Design the fixed, ported body of a six-port gas valve, 1,000 a year, for 2.76 bar at 80 °C. Heights are from the actuator rod's axis, lengths from the base's end face.

A PTFE pad, 22.45 x 13.45 mm, slides 3 mm on its top at +1.2 mm, pressed down with 180 N. Its 1.2 mm channels join openings in two rows of three, 3 mm apart, rows 9 mm apart, centred at 17.3 mm. The slider hooks under the body with two 45 degree guides, on planes 8.9 mm from the centre at height 0, opening upwards; its lips reach in to 7.2 mm, between -2.4 and -4.3 mm. It comes off at the front.

Six 1/16 inch tubes arrive from below with 10-32 coned nuts, 1/4 inch hexagon, turned with a 9.5 mm socket. The base offers a seat 19.04 mm wide and 8.5 mm deep, floor at -8 mm, corners 4.2 mm, with M3 threads 3.7 mm in and 6 mm to each side. The rod's flat underside, at -2.3 mm above this seat, must be kept from turning. Driven out, the rod ends 1 mm in front of the base's end face, and its flat starts 6.4 mm behind that face.

Gas and a lapped face call for 316, milled from bar. The top is ground, then lapped flat to 0.6 micron, because the pad seals on bare metal.

Threads of 4.83 mm can't stand 3 mm apart, so the outer ports lean 24 degrees and their mouths spread to 7.4 mm. Each pilot ends straight under its opening, and a 0.8 mm hole, 1.9 mm long, goes square to the face. That bore leaves 0.2 mm on each side within a channel, and its broken edge 0.1 mm.

The 45 degree grooves leave a neck 13.8 mm wide. Their floor at -4.5 mm lies 0.2 mm under the slider's lips, which land there when unloaded and spare the face. The grooves flare by 0.5 mm at the front, so the slider finds its way on.

A tail 19 mm wide and 3.5 mm thick fits the seat, whose walls centre it. A 5 mm rib on the tail stands 0.15 mm below the rod's flat and stops it turning.

The part in build123d (millimetres):

```python
"""Valve body."""

from math import cos, radians, sin, tan
from build123d import *

stroke = 3  # one pitch of the face openings
edge = 0.3  # edge break
lead_in = 0.5  # the passages under the openings are cut so much further, into their pilots
drill_point = 118
unf_d = 4.83
unf_drill = 4
unf_run_out = 1.3  # drilled beyond the thread
m3_clear = 3.4
cone_d, cone_angle, pilot_d = 3.4, 40, 1.65
port_face_d = 5.8  # spot face
port_depth, pilot_l = 6.3, 2  # tap drill and pilot of the process ports
cap_l = 9.7
rod_flats = 4.6
base_l = 34
ledge_x, face_z = 22.4, 1.2  # where the base steps down to a ledge, and the height of the sealing face, level with that ledge
seat_l = 8.5
seat_z = -8
seat_r = 4.2
fix_y = 6  # screws of the valve body
screw_back = 3.7
housing_gap = 2.3  # to the base, with the rod drawn in
pad_x = 25.1
body_l, body_w, body_z = 33.4, 19, -12
belly_h, belly_angle = 2.5, 30  # lower chamfers
head_x, land_h = 1.3, 0.6
neck_y, neck_z = 6.9, -4.5  # floor and lower side of the 45 degree guide grooves; unloaded, the lips land there and spare the sealing face
mouth_l, mouth_flare, face_lead = 2.5, 0.5, 0.4  # lead-ins at the free end, for the lips and the pad
tail_l, tail_r = seat_l - 0.3, seat_r
rib_w, rib_back, rib_r, rib_z = 5, 6, 2.5, -rod_flats / 2 - 0.15  # keeps the rod's cross hole upright
row_y, opening_d, opening_edge, passage_l = 4.5, 0.8, 0.1, 1.9  # two rows of three openings, square to the face, their edges broken
port_lean = 24  # the outer ports fan out: a slotted socket of 9.5 goes over each of six 1/4 inch nuts
housing_x = cap_l + ledge_x + housing_gap
body_x = cap_l + base_l
port_x = housing_x + pad_x + stroke / 2 - body_x
slope_y = body_w / 2 - (face_z - land_h)  # the guide faces lie on y = slope_y + z
belly_w = belly_h * tan(radians(belly_angle))
cone_l = (cone_d - pilot_d) / 2 / tan(radians(cone_angle / 2))
cone_step = (unf_drill - cone_d) / 2 / tan(radians(drill_point / 2))  # the cone starts in the point of the tap drill
port_l = port_depth + cone_step + cone_l + pilot_l
DOWN = (Align.CENTER, Align.CENTER, Align.MAX)


def point_l(d):
    """Length of a drill's point."""
    return d / 2 / tan(radians(drill_point / 2))


def facing(origin, into):
    """A place on a face; its z axis points into the metal."""
    return Plane(origin, z_dir=into).location


def coned_port(depth, pilot):
    """The room that a 10-32 coned port takes, along +z from its mouth: thread, run-out, the ferrule's seat and the tube's pilot."""
    seat, thread_l = depth + cone_step, depth - unf_run_out
    with BuildPart(mode=Mode.PRIVATE) as port:
        with BuildSketch(Plane.XZ):
            Polygon((0, -1), (unf_d / 2 + edge, -1), (unf_d / 2 + edge, 0), (unf_d / 2, point_l(2 * edge)), (unf_d / 2, thread_l), (unf_drill / 2, thread_l),
                    (unf_drill / 2, depth), (cone_d / 2, seat), (pilot_d / 2, seat + cone_l), (pilot_d / 2, seat + cone_l + pilot),
                    (0, seat + cone_l + pilot), align=None)
        revolve(axis=Axis.Z)
    return port.part


def port_axes():
    """For each process port: the floor of its pilot, straight under its opening, and the way from there to its mouth."""
    return [(Vector(port_x + k * stroke, side * row_y, face_z - passage_l), Vector(sin(radians(k * port_lean)), 0, -cos(radians(k * port_lean))))
            for side in (-1, 1) for k in (-1, 0, 1)]


def groove_section():
    """(y, z) of a guide groove, carried on into the air."""
    out = body_w / 2 + 2 * mouth_flare
    return [(out, neck_z), (neck_y, neck_z), (neck_y, neck_y - slope_y), (out, out - slope_y)]


half = body_w / 2
with BuildPart() as body:
    with BuildSketch(Plane.YZ):  # ported block
        Polygon((0, body_z), (half - belly_w, body_z), (half, body_z + belly_h), (half, neck_z), (0, neck_z), align=None)
        mirror(about=Plane.YZ)
    extrude(amount=body_l)
    with BuildSketch(Plane.YZ.offset(head_x)):  # head with the sealing face and the sloped guides
        Polygon((0, neck_z), (neck_y, neck_z), (neck_y, neck_y - slope_y), (half, face_z - land_h), (half, face_z), (0, face_z), align=None)
        mirror(about=Plane.YZ)
    extrude(amount=body_l - head_x)
    chamfer(body.edges().group_by(Axis.X)[-1].sort_by(Axis.Z)[-1], face_lead)
    for side in (-1, 1):  # the grooves' mouths flare
        for x, flare in ((body_l - mouth_l, 0), (body_l, mouth_flare)):
            with BuildSketch(Plane.YZ.offset(x)):
                Polygon(*[(side * (y - flare), z) for y, z in groove_section()], align=None)
        loft(ruled=True, mode=Mode.SUBTRACT)
    with BuildSketch(Plane.XY.offset(seat_z)) as tail:
        with Locations((-tail_l, 0)):
            Rectangle(tail_l, body_w, align=(Align.MIN, Align.CENTER))
        fillet(tail.vertices().group_by(Axis.X)[0], tail_r)
    extrude(amount=neck_z - seat_z)
    with BuildSketch(Plane.XY.offset(neck_z)):  # rib under the rod
        with Locations((-rib_back, 0)):
            Rectangle(rib_back + head_x, rib_w, align=(Align.MIN, Align.CENTER))
        with Locations((head_x, 0)):
            Rectangle(rib_r, rib_w + 2 * rib_r, align=(Align.MAX, Align.CENTER))
        with Locations(*[(head_x - rib_r, side * (rib_w / 2 + rib_r)) for side in (-1, 1)]):
            Circle(rib_r, mode=Mode.SUBTRACT)
    extrude(amount=rib_z - neck_z)
    with Locations(*[(-screw_back, y, neck_z) for y in (-fix_y, fix_y)]):
        Hole(m3_clear / 2, neck_z - seat_z)
    with Locations(*[facing(floor + way * port_l, -way) for floor, way in port_axes()]):
        Cylinder(port_face_d / 2, port_face_d, align=DOWN, mode=Mode.SUBTRACT)
        add(coned_port(port_depth, pilot_l), mode=Mode.SUBTRACT)
    with Locations(*[(floor.X, floor.Y, face_z) for floor, _ in port_axes()]):  # passages
        CounterSinkHole(opening_d / 2, opening_d / 2 + opening_edge, passage_l + lead_in, 90)

result = body.part
```
